This piece covers a motor's encoder and leads two cables out sideways. Heights from the motor's rear face; x toward the cables.

- Rear face 60 mm square. M3 threads at (16.5, 26) and its quarter turns; a raised ring, 47 mm across and 1.2 mm high, is there for centring.
- At each corner of a 50 mm square, a hex key must pass along the motor.
- Inside: a 41 mm board, a reader 14.1 high, the shaft's end at 15, signal wires up to 13.5.
- Two cables, 6.4 mm, at y = ±3.8 and height 6, leave along +x. They must hold 80 N each.
- A rubber seal, 16.1 × 9.3 × 3.1 mm, surrounds both.
- A separate clamp closes the cables from below, up to height 6, with M2 screws at (41, ±10). Two tongues on it reach 1.5 mm higher, inside this piece, and locate it. Its back stands 1 mm off the motor's side, and the foam gasket between them also bears on this piece, up to height 6.
- Limits: 34 high, 55 from the axis on +x, 30 elsewhere.
- Dust; 20,000 a year.

Keys at the corners and screws beside them leave a cross for the encoder's room, so the cover is a cross with each arm set off to one side. The M3 screws sit on lands 6 mm high in the space this frees.

A380 die casting gives this shape, the hood and the seal's pocket in one piece. Walls are 2 mm at the joint, with 1 degree of draft outside and 2 inside. The cover is 19 mm high and its ceiling lies at 16.5, which clears the shaft's end by 1.5 mm. The inside corners of the cross fit over the motor's ring with 0.12 mm of play a side.

The +x arm runs on as a hood, 24.5 mm wide, to 45.5 mm from the axis. Its underside at height 6 passes through the cables' centres, so the clamp closes them from below. A rib there bites 0.5 mm into each jacket, behind a half pocket for the seal. Two M2 holes are tapped for the clamp.

The model, in FreeCAD:

```python
"""Cover."""

import math

import FreeCAD as App
import Part
from FreeCAD import Vector

FRAME = 60
SIDE = 40  # flat side between two channels
CHANNEL_R = 5
SIDE_R = 3
DRAFT = 1  # outside of the die castings
CORE_DRAFT = 2  # their inside
CAST_R = 0.6  # in their inside corners
STOCK = 0.5  # on the turned faces of the motor's rear casting
SCREW_ACROSS, SCREW_OUT = 16.5, 26  # cover screws
M3_CLEAR = 3.4
BELL_L = 12
RING_D = 47
RING_H = 1.2
RING_DRAFT = 15
M2_THREAD, M2_DRILLED = 5, 6.4
COVER_L = 19
LAND = 6  # height of the screw lands, and of the hood's seam
ARM_EDGE = 11  # the short side of each arm of the cross
WEB = 2.5  # chamfer in the cross's inside corners
WALL = 2
COVER_EDGE_R = 0.8
DISH_D, DISH = 40.5, 0.5
HOOD_REACH, HOOD_W = 45.5, 24.5
RING_PLAY = 0.12  # a side
GASKET_ROOM = 1
CLAMP_SCREW_X, CLAMP_SCREW_Y = 41, 10
LEAD_D, LEAD_Y = 6.4, 3.8
LEAD_PLAY = 0.4
POCKET_X, POCKET_L, POCKET_W, POCKET_H = 39.4, 4.5, 15.8, 8.8  # for the grommet, with room for it to bulge
RIB, PINCH_W, PINCH_H = 1.8, 15, 5.4  # cord grip behind the grommet: the ribs of hood and clamp each bite 0.5 into the jackets


def turned(x, y, degrees):
    c, s = math.cos(math.radians(degrees)), math.sin(math.radians(degrees))
    return x * c - y * s, x * s + y * c


def four_times(x, y):
    return [turned(x, y, 90 * k) for k in range(4)]


def lean(height, degrees=DRAFT):
    """How far a drafted face leans over that height."""
    return height * math.tan(math.radians(degrees))


COVER_SCREWS = four_times(SCREW_ACROSS, SCREW_OUT)
CLAMP_SCREWS = [(CLAMP_SCREW_X, side * CLAMP_SCREW_Y) for side in (1, -1)]
CLAMP_BACK = FRAME / 2 - lean(STOCK + BELL_L + LAND) + GASKET_ROOM  # the back of the clamp, at the seam


def rounded(corners, z=0, inset=0):
    """A polygon from counter-clockwise (x, y, radius) corners, its sides moved in by the inset."""
    points = [Vector(x, y, z) for x, y, r in corners]
    bends = []
    for i, (x, y, r) in enumerate(corners):
        here = points[i]
        before = (here - points[i - 1]).normalize()
        after = (points[(i + 1) % len(points)] - here).normalize()
        n0, n1 = Vector(-before.y, before.x, 0), Vector(-after.y, after.x, 0)
        to_centre = (n0 + n1) * (1 / (1 + n0.dot(n1)))
        if r:
            radius = math.copysign(r, before.cross(after).z)  # negative in an inside corner
            centre = here + to_centre * radius
            radius -= inset
            bends.append([centre - n * radius for n in (n0, (n0 + n1).normalize(), n1)])
        else:
            bends.append([here + to_centre * inset])
    edges = []
    for i, bend in enumerate(bends):
        if len(bend) == 3:
            edges.append(Part.Arc(*bend).toShape())
        edges.append(Part.LineSegment(bend[-1], bends[(i + 1) % len(bends)][0]).toShape())
    return Part.Wire(edges)


def drafted(corners, start, height, degrees=DRAFT, edge=0):
    """An outline extruded up from z = start, its walls leaning in by the draft, its far edge rounded."""
    far = start + height
    prism = Part.makeLoft([rounded(corners, start), rounded(corners, far, lean(height, degrees))], True, True)
    if edge:
        prism = prism.makeFillet(edge, [e for e in prism.Edges if e.CenterOfMass.z > far - 0.01])
    return prism


def tapped_blind(d, pitch, thread, drilled):
    """A blind tapped hole that goes down from z = 0: thread, tap drill and the drill's point."""
    core = (d - pitch) / 2
    down = Vector(0, 0, -1)
    hole = Part.makeCylinder(d / 2, thread, Vector(0, 0, 0), down)
    drill = Part.makeCylinder(core, drilled, Vector(0, 0, 0), down)
    point = Part.makeCone(core, 0, lean(core, 31), Vector(0, 0, -drilled), down)
    return hole.fuse(drill).fuse(point).removeSplitter()


def cross_corners(inset=0, reach=HOOD_REACH):
    """The pinwheel cross with the hood on its +x arm, counter-clockwise, each corner with its radius."""
    out, side, edge, hood = FRAME / 2 - inset, SIDE / 2 - inset, ARM_EDGE - inset, HOOD_W / 2 - inset
    web, big = WEB + inset * (2 - math.sqrt(2)), max(SIDE_R - inset, 1.5)
    arm = [(edge + web, side, 1.5), (edge, side + web, 1.5), (edge, out, 1.5), (-side, out, big)]
    corners = [(*turned(x, y, 90 * k), r) for k in range(3) for x, y, r in arm]
    return corners + [(side, -hood - web, 1.5), (side + web, -hood, 1.5), (reach, -hood, 1.5), (reach, hood, 1.5),
                      (out, hood, 1), (out, side, big)]


def screw_lands():
    """They fill the frame's outline beside the arms of the cross, and reach into the arms."""
    inner = FRAME / 2 - SIDE_R - 1
    land = [(inner, SIDE / 2, 0), (SIDE / 2, SIDE / 2, CHANNEL_R), (SIDE / 2, FRAME / 2, SIDE_R),
            (ARM_EDGE / 2, FRAME / 2, 0), (ARM_EDGE / 2, ARM_EDGE, 0), (inner, ARM_EDGE, 0)]
    return [drafted([(*turned(x, y, 90 * k), r) for x, y, r in land], 0, LAND) for k in range(4)]


def clamp_clearance(reach=HOOD_REACH + 2):
    """Under the hood, where the clamp lies; its back is the gasket's seat, about flush with the motor's side."""
    seat = CLAMP_BACK - GASKET_ROOM
    y = (HOOD_W + 0.5) / 2
    return drafted([(seat, -y, 0), (reach, -y, 0), (reach, y, 0), (seat, y, 0)], 0, LAND)


def slot(start, end, between, height):
    """A slot along y, extruded in x from start to end."""
    y, r = between / 2, height / 2
    outline = Part.Wire([
        Part.Arc(Vector(start, y, -r), Vector(start, y + r, 0), Vector(start, y, r)).toShape(),
        Part.LineSegment(Vector(start, y, r), Vector(start, -y, r)).toShape(),
        Part.Arc(Vector(start, -y, r), Vector(start, -y - r, 0), Vector(start, -y, -r)).toShape(),
        Part.LineSegment(Vector(start, -y, -r), Vector(start, y, -r)).toShape(),
    ])
    return Part.Face(outline).extrude(Vector(end - start, 0, 0))


def lead_way(reach=HOOD_REACH + 2):
    """The way of both leads, about the seam at z = 0: narrow between the ribs of the cord grip, wide in the outer wall."""
    start, middle = POCKET_X - RIB - 1, POCKET_X + POCKET_L / 2
    narrow = slot(start, middle, PINCH_W - PINCH_H, PINCH_H)
    wide = slot(middle, reach, 2 * LEAD_Y, LEAD_D + LEAD_PLAY)
    return narrow.fuse(wide)


def grommet_seat():
    x, y = POCKET_X + POCKET_L, POCKET_W / 2
    return [(POCKET_X, -y, 0.8), (x, -y, 0.8), (x, y, 0.8), (POCKET_X, y, 0.8)]


def cast_cover():
    """z = 0 lies on the motor's rear face."""
    ceiling = COVER_L - DISH - WALL
    cover = drafted(cross_corners(), 0, COVER_L, edge=COVER_EDGE_R)
    cover = cover.multiFuse(screw_lands()).removeSplitter()
    cover = cover.cut(Part.makeCone(DISH_D / 2, DISH_D / 2 + lean(DISH, 30), DISH, Vector(0, 0, COVER_L - DISH)))
    cover = cover.cut(clamp_clearance())
    cover = cover.cut(drafted(cross_corners(WALL, POCKET_X - RIB), 0, ceiling, CORE_DRAFT, CAST_R))
    seat, deep = RING_D / 2 + RING_PLAY, RING_H + 0.3  # for the motor's ring
    cover = cover.cut(Part.makeCone(seat, seat - lean(deep, RING_DRAFT), deep))
    cover = cover.cut(drafted(grommet_seat(), LAND, POCKET_H / 2, CORE_DRAFT))
    return cover.cut(lead_way().translated(Vector(0, 0, LAND)))


cover = cast_cover()
for x, y in COVER_SCREWS:
    cover = cover.cut(Part.makeCylinder(M3_CLEAR / 2, COVER_L, Vector(x, y, 0)))
for x, y in CLAMP_SCREWS:
    hole = tapped_blind(2, 0.4, M2_THREAD, M2_DRILLED)
    hole.Placement = App.Placement(Vector(x, y, LAND), App.Rotation(Vector(1, 0, 0), 180))
    cover = cover.cut(hole)

result = cover
Part.show(result)
```
